- End wall that stops each bag as it slides into a palletizer's placing head.
- Datum: the floor that the bag slides on, and the face that it strikes.
- The bag is 500 mm wide and 140 mm high, weighs up to 50 kg and arrives at 1.5 m/s. Its filling gives about 80 mm.
- The head's side walls are 674 mm apart and upright to 420 mm above the floor, where they lean inward.
- The floor is two flaps that swing down and must not rub.
- Behind the face, cylinder parts begin at 45 mm, with the heads of their pins; from 170 mm above the floor upward they begin at 28 mm.
- A valve block hangs on the back by two M6 bolts, 112 mm apart, 220 mm above the floor.
- Some 12 blows a minute, two shifts; 30 a year.

The bag brings ½ · 50 · 1.5² = 56 J. Spread over 80 mm of give, that is 700 N, many times an hour. A flat 4 mm sheet would bow about 5 mm over the part that the bag touches, even with its ends held, and would work at its side welds.

So I fold a V across the full width, 25 mm deep and 50 mm high, pointing away from the bag. Its ridge is 75 mm above the floor, close to the bag's mid-height. It makes the struck strip some fifty times as stiff as flat sheet, and the bow falls below 1 mm. It reaches some 30 mm back, clear of the cylinders.

The sheet is S235, laser cut and bent, 674 mm wide to weld between the walls. It starts 8 mm above the floor to clear the flaps and ends at 410 mm, where the walls are still upright. Two 6.6 mm holes take the valve block.

The model, in build123d:

```python
"""Bag stop. x runs across the head, y upward from 20 mm above the floor, z back from the face that the bag strikes."""

import functools
import re
from build123d import *

X, Y, Z = Vector(1, 0, 0), Vector(0, 1, 0), Vector(0, 0, 1)
HERE = Location()
SIDES = (-1, 1)


def at(x, y, z, up=Z, along=None):
    """A place whose z points along `up` and whose x points along `along`."""
    return Location(Plane((x, y, z), along if along is not None else Y if abs(up.X) > 0.9 else X, up))


def on(frames, *places):
    """Each of the places in each of the frames."""
    return [frame * place for frame in (frames if isinstance(frames, list) else [frames]) for place in places]


def pair(across, z=0):
    return [Pos(a * across / 2, 0, z) for a in SIDES]


def up(z):
    return Pos(0, 0, z)


S235 = "mild steel S235"
CREAM = "#ece9da paint"
BLUE = "#1f4aa8 paint"
CLEAR = {4: 4.5, 5: 5.5, 6: 6.6, 8: 9, 10: 11, 12: 13.5, 16: 17.5, 22: 22.5}  # ISO 273; 22.5: IEC 60947-5-1
FLOOR_Z = -20
HEAD_HALF = 340
HEAD_T = 3
HEAD_IN = HEAD_HALF - HEAD_T
STOP_T, BEAD_Z, BEAD_DEPTH = 4, 55, 25  # a V is folded across the stop where the bags strike it
VALVE_BOLTS = 112
PIECES = {}
BASE = (Align.CENTER, Align.CENTER, Align.MIN)
CUT = Mode.SUBTRACT


def listed(entry):
    """Enters the piece that a make_ function builds in the bill of materials."""
    def enter(maker):
        once = functools.cache(maker)
        once.title = re.sub(r"\bm(?=\d)", "M", maker.__name__[5:].replace("_", " ").capitalize())
        PIECES[once.title] = entry if "bought" in entry else {"folder": maker.__name__[5:], **entry}
        return once
    return enter


def made(finish=CREAM, material=S235):
    return listed({"material": material, "finish": finish})


def outline(points, radii=0):
    """A polygon with one radius at all corners, or one for each."""
    with BuildSketch() as sketch:
        turn = sum(a[0] * b[1] - a[1] * b[0] for a, b in zip(points, points[1:] + points[:1]))
        Polygon(*(points if turn > 0 else points[::-1]), align=None)
        for point, radius in zip(points, radii if isinstance(radii, list) else [radii] * len(points)):
            if radius:
                fillet(sketch.vertices().sort_by_distance((*point, 0))[0], radius)
    return sketch.sketch


def bend_radius(t):
    return t if t < 3 else 1.5 * t


def sheet_section(t, path):
    """Bent sheet seen from its edge: the path follows one face, the metal lies to its left."""
    points = [Vector(*p) for p in path]
    lefts = [Z.cross((b - a).normalized()) for a, b in zip(points, points[1:])]
    before, after = lefts[:1] + lefts, lefts + lefts[-1:]
    other = [tuple(p + (a + b) * (t / (1 + a.dot(b))))[:2] for p, a, b in zip(points, before, after)]
    turns = [a.cross(b).Z for a, b in zip(before, after)]
    radii = [[bend_radius(t) + t * (turn * way > 0) if abs(turn) > 1e-6 else 0 for turn in turns] for way in (1, -1)]
    return outline(list(path) + other[::-1], radii[0] + radii[1][::-1])


def prism(sketch, z0, z1, place=HERE, mode=Mode.ADD):
    extrude(place * up(z0) * sketch, amount=z1 - z0, dir=Plane(place).z_dir, mode=mode)


def boss(d, z0, z1, *places, mode=Mode.ADD):
    with Locations(*on(list(places) or [HERE], up(z0))):
        Cylinder(d / 2, z1 - z0, align=BASE, mode=mode)


def through(d, places=(HERE,), reach=200):
    boss(d, -reach, reach, *places, mode=CUT)


def folded(t, path, axis, start, end):
    """Bent sheet along an axis; the path is in (y, z) for X, (x, z) for Y and (x, y) for Z."""
    if axis is Y:
        axis, start, end = -Y, -end, -start
    prism(sheet_section(t, path), start, end, at(0, 0, 0, axis))


@made(BLUE)
def make_bag_stop():
    with BuildPart() as part:
        bead = [(BEAD_Z - BEAD_DEPTH, 0), (BEAD_Z, BEAD_DEPTH), (BEAD_Z + BEAD_DEPTH, 0)]
        folded(STOP_T, [(FLOOR_Z + 8, 0), *bead, (390, 0)], X, -HEAD_IN, HEAD_IN)
        through(CLEAR[6], on(Pos(0, 200, 0), *pair(VALVE_BOLTS)))
    return part.part


result = make_bag_stop()
```
